A rubber lip seal guards the near shoulder bearing of a robot arm, and the aluminium trunnion beneath is too soft for it to run on. Design the track. Datum: the trunnion's shoulder, z outward. The trunnion is 99.98 mm across (±0.0175) and 15 mm long. The outer 8 mm, from z 7, belong to the bearing, whose inner ring must not be touched.

The seal is 105 × 116 × 4 mm and stands from z 2 to 6, with its main lip near z 3 and its dust lip near z 5. It is pushed over the track from the outer end. The joint swings at up to 385°/s.

Coolant and fine chips reach the lip. Temperatures run from 0 to 45 °C, and the track must never turn or creep on the trunnion. One per arm, 3,000 a year.

Wet chips under a lip call for a hard track that does not rust: stainless 420, turned from tube, hardened and ground. The seal fixes the outside at 105 mm, which leaves a wall of 2.5 mm. The ring is 6.5 mm wide and ends 0.5 mm short of the bearing.

A press fit holds it. The bore is 99.90 mm, 0.08 under the trunnion. Tolerances on both parts can take 0.035 of that, and at 0 °C the aluminium shrinks about 0.022 more than the steel. At least 0.023 mm is left. The nominal fit stretches the ring by 0.08%, or at most 160 MPa, which hardened steel takes easily.

The outer end has a cone, 0.7 mm deep and 1.3 mm long, that opens the lips as the seal slides on. The plain track ends at z 5.2, just past the dust lip. The bore has a small lead at the shoulder end.

The model, in CadQuery:

```python
"""J2 seal ring."""

import cadquery as cq

SEAL_LEAD = (0.7, 1.3)  # depth and length of the cone that opens a seal's lip
TRUNNION_SLIP = 0.02  # a trunnion slides in its bearing
J2_RING_TIGHT = 0.08  # the large trunnion shrinks more in the cold than its steel ring
HALF = 58
TRUNNION_END = 73
J2_BEARING = (100, 116, 8)
SEAL_RING_WALL, SEAL_RING_GAP = 2.5, 0.5  # hardened tracks of the trunnions' seals, which end just short of the bearings

r = J2_BEARING[0] / 2 + SEAL_RING_WALL
bore = (J2_BEARING[0] - TRUNNION_SLIP - J2_RING_TIGHT) / 2
width = TRUNNION_END - HALF - J2_BEARING[2] - SEAL_RING_GAP

result = (
    cq.Workplane("XZ")
    .polyline(
        [
            (r, 0),
            (r, width - SEAL_LEAD[1]),
            (r - SEAL_LEAD[0], width),
            (bore, width),
            (bore, 0.3),
            (bore + 0.3, 0),
        ]
    )
    .close()
    .revolve(360, (0, 0, 0), (0, 1, 0))
)
```
